- Weather cover for an all-round radar that stands upright on a drone's nose.
- Datum: the shoulder of the radar's base, on the vertical axis.
- Base: 88 mm outside at the shoulder. Above it a round spigot, 82.8 mm across, rises 6 mm, with a 0.8 mm radius at its foot.
- Radar: stands on the spigot, from 6 mm up. First a disc 70 mm across and 22 mm high, then an antenna block 66 × 18 mm that ends at 108 mm. Keep at least 4 mm clear of it.
- The radar looks through the cover in every direction, so the cover must treat all of them alike and hold no metal.
- It stays closed for life and must keep out hose water.
- Sun, pesticide, 0 to 45 °C, airflow in flight.
- Quantity: 30,000 a year.

Radar has to pass through it and sun falls on it for years. ASA suits both: it lets radio waves through and withstands ultraviolet light. A deep plain cup is a simple injection moulding.

The wall is 2.5 mm everywhere, and inside and outside taper together. The radar therefore sees the same thickness all round. Over the 120 mm height the radius shrinks by 2 mm, about 1° of draft, so the cup leaves its core.

The rim is 88 mm outside, flush with the base, and 83 mm inside, which leaves 0.1 mm all round the spigot for glue. A 0.8 mm chamfer on the inner edge clears the radius at the spigot's foot, so the rim sits flat on the shoulder.

The top edge is rounded by 12 mm to shed water. Inside, the roof is 9.5 mm above the antenna block, and the wall stays about 5 mm from its corners.

CAD program (CadQuery, mm):

```python
"""Radome."""

import cadquery as cq

ROOT_R = 0.8
SHELL_WALL = 2.5
RADAR_D = 88
RADOME_H = 120


def revolved(*points):
    """A solid of revolution about Z from a half section of (x, z) corners."""
    return cq.Workplane("XZ").polyline(points).close().revolve(360, (0, 0), (0, 1))


r, h, w = RADAR_D / 2, RADOME_H, SHELL_WALL
outer = revolved((0, 0), (r, 0), (r - 2, h), (0, h)).edges(">Z").fillet(12)
inner = revolved((0, 0), (r - w, 0), (r - 2 - w, h - w), (0, h - w)).edges(">Z").fillet(12 - w)

dome = outer.cut(inner)
dome = dome.faces("<Z").edges(cq.selectors.RadiusNthSelector(0)).chamfer(ROOT_R)

result = dome
```
